- Protects wires that run down the hollow middle of a reducer whose bore spins at up to 1500 rpm.
- Inside: twelve loose PTFE wires and one 1.8 mm data cable. They twist by up to 185° each way as the turret turns, and rub on whatever surrounds them.
- The part rides on the turret. Datum: a shoulder in the turret's floor, facing up.
- Above the shoulder: a seat 34 mm wide, closed by another part 2.1 mm up, which has an 18 mm wire hole.
- Below it: a 27 mm hole down to 16 mm, then the spinning bore, 29 mm wide, from 17 to 79 mm. Spinning screw heads follow, down to 82 mm.
- The part must never touch the spinning bore, and wires must not reach the screw heads.
- Dry room air, no grease. 150 a year.

Wires that twist must not meet a bore at 1500 rpm, so a tube that turns only with the turret stands between them.

- **Turned acetal.** It slides easily on PTFE without grease, insulates, and can't scrape the wires as a metal edge would.
- **26.9 mm outside, 23 mm inside.** The tube keeps 1 mm from the spinning bore, and its wall is just under 2 mm. The rest is left to the wires.
- **Held at one end only.** The 27 mm hole guides it over 16 mm with 0.1 mm of play. The free end, 70 mm further down, can swing 0.05 + 70 x 0.1 / 16 = 0.49 mm, less than the gap.
- **88 mm long.** It ends 4 mm below the spinning screw heads.
- **Collar 33 x 2 mm.** The part above shuts it in with 0.1 mm of play, so the liner needs no screws.
- **Inner edges chamfered 0.8 mm at both ends.** The wires bend and rub there.

The part in FreeCAD (millimetres):

```python
"""Cable liner. Keeps the wires off the turn reducer's spinning bore; its collar stands on z = 0."""

import FreeCAD as App
import Part
from FreeCAD import Vector

SLIP = 0.1  # round a spacer, or a spigot that only guides
LEAD = 0.5  # lead-in chamfer
LINER_D, LINER_BORE, LINER_L, LINER_COLLAR, LINER_COLLAR_T = 27, 23, 88, 34, 2


def section(*corners):
    """The half section of a turned piece, from corners (diameter, z) or (diameter, z, chamfer)."""
    points = []
    for i, (d, z, *broken) in enumerate(corners):
        corner = Vector(d / 2, 0, z)
        if broken:
            for near_d, near_z, *_ in (corners[i - 1], corners[(i + 1) % len(corners)]):
                along = Vector(near_d / 2, 0, near_z) - corner
                along.normalize()
                points.append(corner + along * broken[0])
        else:
            points.append(corner)
    return Part.Face(Part.makePolygon(points + points[:1]))


top, end = LINER_COLLAR_T, LINER_COLLAR_T - LINER_L
liner = section((LINER_BORE, end, 0.8), (LINER_D - SLIP, end, LEAD), (LINER_D - SLIP, 0), (LINER_COLLAR - 1, 0), (LINER_COLLAR - 1, top), (LINER_BORE, top, 0.8)).revolve(Vector(0, 0, 0), Vector(0, 0, 1), 360)

result = liner
Part.show(result)
```
